A collaborative arm needs a base between its first joint and a flat deck.

Heights are from the deck's top; angles are about the joint's vertical axis.
- Below are six M8 threads on a 170 mm circle and two 8 mm dowels, 9 mm proud, on the same circle at 90° and 270°. The screws stand at 0°, 60° and so on. The dowels' distance may vary by 0.06 mm, and any arm must fit any deck.
- The joint's round spigot, 126.9 mm across, enters from above. It has 16 radial M5 threads, 7.5 mm above the base's own shoulder, and at the same height one 6 mm radial dowel, which stands out 7 mm at 0°, midway between two threads.
- A rubber band and a ring cover those screws, on a seat of 144.4 mm, 14 mm high.
- The shoulder may stand 80 to 110 mm above the deck, at most 200 mm across.
- Two cables rise through the middle and twist ±360°.
- Loads: 330 N m tilting, 330 N m twisting.
- An M6 earth screw is needed. Build rate: 100 a year.

The piece is a hollow cone, so it is turned from thick 6061-T6 tube. A mould or pattern would not pay for a round part at this rate. It narrows from 190 mm at the rim to 147 mm at the shoulder, which stands at 93 mm. Inside, the bore of 140 mm gives the cables free length to twist.

Six pockets, milled from above, let a key reach the M8 screws. They leave a ring 6 mm thick around the bore. That ring alone would carry 330 N m at 3.4 MPa.

Friction takes the twist: six screws at 12 kN x 0.15 x 0.085 m hold 920 N m.

The dowels only locate. One enters a reamed hole, the other a slot of 10 x 8.04 mm that points at the first. The slot gives ±1 mm along that line, so the 0.06 mm of scatter can't jam the foot.

In the neck, pockets sink the M5 heads under the band. A notch takes the joint's dowel, and the earth thread sits in the rim.

The part in CadQuery (millimetres):

```python
"""Foot. The hollow cone under J1, with six bolt pockets."""

import math
import cadquery as cq

PITCH = {3: 0.5, 4: 0.7, 5: 0.8, 6: 1, 8: 1.25, 10: 1.5}  # ISO 261 coarse threads
TAP_DRILL = {3: 2.5, 4: 3.3, 5: 4.2, 6: 5, 8: 6.8, 10: 8.5}
CLEAR = {3: 3.4, 4: 4.5, 5: 5.5, 6: 6.6, 8: 9, 10: 11}  # ISO 273 medium
HEAD = {3: 5.5, 4: 7, 5: 8.5, 6: 10, 8: 13, 10: 16}  # ISO 4762 heads
COUNTERBORE = {3: 6, 4: 7.5, 5: 9, 6: 11, 8: 14}
LEAD_IN = 0.5
SLIP = 0.04  # play of a spigot in its bore
SCREW_POCKET_R, SCREW_POCKET_Z = 3, 2.8  # the coupling screws' heads lie in pockets under the bands
BAND_SEAT, SLIDING_W = 1.3, 3

# The large joint
d, ring_w, neck_bore = 147, 11, 127
m, screws, coupling_z, dowel_d = 5, 16, 7.5, 6
r, neck_d, lap = d / 2, d - 2 * BAND_SEAT, SLIDING_W + ring_w
coupling_r = neck_d / 2 - m - 0.3

FOOT_D, FOOT_RIM, FOOT_CONE, FOOT_H = 190, 17, 78, 93
FOOT_PCD = 170
FOOT_BOLTS = 6
FOOT_SEAT = 8
POCKET_R, POCKET_AT, POCKET_FLANK = 8, 84, 45
FOOT_ROOM = 140
DOWEL_D = 8
DOWEL_DEPTH = 10
DOWEL_SLOT_L = 10
EARTH_ANGLE, EARTH_Z, EARTH_THREAD = 27, 8.5, 12  # the black screw in the rim
CONE_R = 30  # rounding between cone and neck


def pocket_outline():
    """A bolt pocket in plan: a vee with a round root, open to the outside."""
    reach, flank = FOOT_D / 2 + POCKET_R, math.radians(POCKET_FLANK)
    apex = POCKET_AT - POCKET_R / math.sin(flank)
    root_x, root_y = POCKET_AT - POCKET_R * math.sin(flank), POCKET_R * math.cos(flank)
    half_w = (reach - apex) * math.tan(flank)
    return (
        cq.Workplane("XY", origin=(0, 0, FOOT_RIM))
        .moveTo(root_x, -root_y)
        .lineTo(reach, -half_w)
        .lineTo(reach, half_w)
        .lineTo(root_x, root_y)
        .threePointArc((POCKET_AT - POCKET_R, 0), (root_x, -root_y))
        .close()
    )


top = FOOT_H + lap
slope = math.atan2(FOOT_D / 2 - r, FOOT_CONE - FOOT_RIM)
tangent = CONE_R * math.tan(slope / 2)

foot = (
    cq.Workplane("XZ")
    .moveTo(FOOT_ROOM / 2 + 1, 0)
    .lineTo(FOOT_D / 2 - LEAD_IN, 0)
    .lineTo(FOOT_D / 2, LEAD_IN)
    .lineTo(FOOT_D / 2, FOOT_RIM)
    .lineTo(r + tangent * math.sin(slope), FOOT_CONE - tangent * math.cos(slope))
    .tangentArcPoint((r, FOOT_CONE + tangent), relative=False)
    .lineTo(r, FOOT_H)
    .lineTo(neck_d / 2, FOOT_H)
    .lineTo(neck_d / 2, top - 0.3)
    .lineTo(neck_d / 2 - 0.3, top)
    .lineTo(neck_bore / 2 + LEAD_IN, top)
    .lineTo(neck_bore / 2, top - LEAD_IN)
    .lineTo(neck_bore / 2, FOOT_CONE)
    .lineTo(FOOT_ROOM / 2, FOOT_CONE - 20)
    .lineTo(FOOT_ROOM / 2, 1)
    .close()
    .revolve(360, (0, 0, 0), (0, 1, 0))
)

# Bolt pockets and bolts
bolt_pocket = pocket_outline().extrude(FOOT_CONE)
for k in range(FOOT_BOLTS):
    foot = foot.cut(bolt_pocket.rotate((0, 0, 0), (0, 0, 1), 360 * k / FOOT_BOLTS))
foot = (
    foot.copyWorkplane(cq.Workplane("XY", origin=(0, 0, FOOT_RIM)))
    .polarArray(FOOT_PCD / 2, 0, 360, FOOT_BOLTS)
    .cboreHole(CLEAR[8], COUNTERBORE[8], FOOT_SEAT)
)

# The first dowel locates the foot in a reamed hole. The second only clocks it, in this slot that points at the first
foot = (
    foot.copyWorkplane(cq.Workplane("XY"))
    .moveTo(0, FOOT_PCD / 2)
    .circle(DOWEL_D / 2)
    .cutBlind(DOWEL_DEPTH)
    .moveTo(0, -FOOT_PCD / 2)
    .slot2D(DOWEL_SLOT_L, DOWEL_D + SLIP, 90)
    .cutBlind(DOWEL_DEPTH)
    .edges(cq.selectors.BoxSelector(
        (-DOWEL_SLOT_L, -FOOT_D / 2, -1), (DOWEL_SLOT_L, FOOT_D / 2, 1), boundingbox=True))
    .chamfer(LEAD_IN)
)

# The radial screws that join the neck to the spigot in it, with their heads' pockets
screw_pocket = (
    cq.Workplane("XY", origin=(coupling_r + 9.5 / 2, 0, FOOT_H + SCREW_POCKET_Z))
    .rect(9.5, HEAD[m] + 2 * SCREW_POCKET_R)
    .extrude(lap)
    .edges("|Z")
    .fillet(SCREW_POCKET_R)
)
screw_hole = (
    cq.Workplane("YZ", origin=(coupling_r, 0, FOOT_H + coupling_z))
    .circle(CLEAR[m] / 2)
    .extrude(-2 * m)
)
coupling_screw = screw_pocket.union(screw_hole)
for k in range(screws):
    foot = foot.cut(coupling_screw.rotate((0, 0, 0), (0, 0, 1), (180 + 360 * k) / screws))

# the dowel's slot
foot = foot.cut(
    cq.Workplane("XY", origin=((neck_bore + neck_d) / 4, 0, FOOT_H + SCREW_POCKET_Z))
    .rect(neck_d - neck_bore, dowel_d + SLIP)
    .extrude(lap)
)

# A tapped hole for the earth screw, with the tap drill's run-out below it
rim = cq.Workplane("YZ", origin=(FOOT_D / 2 + 1, 0, EARTH_Z))
earth_screw = (
    rim.circle(6 / 2).extrude(-EARTH_THREAD - 1)
    .union(rim.circle(TAP_DRILL[6] / 2).extrude(-EARTH_THREAD - 2 * PITCH[6] - 1, combine=False))
)
foot = foot.cut(earth_screw.rotate((0, 0, 0), (0, 0, 1), EARTH_ANGLE))

result = foot
```
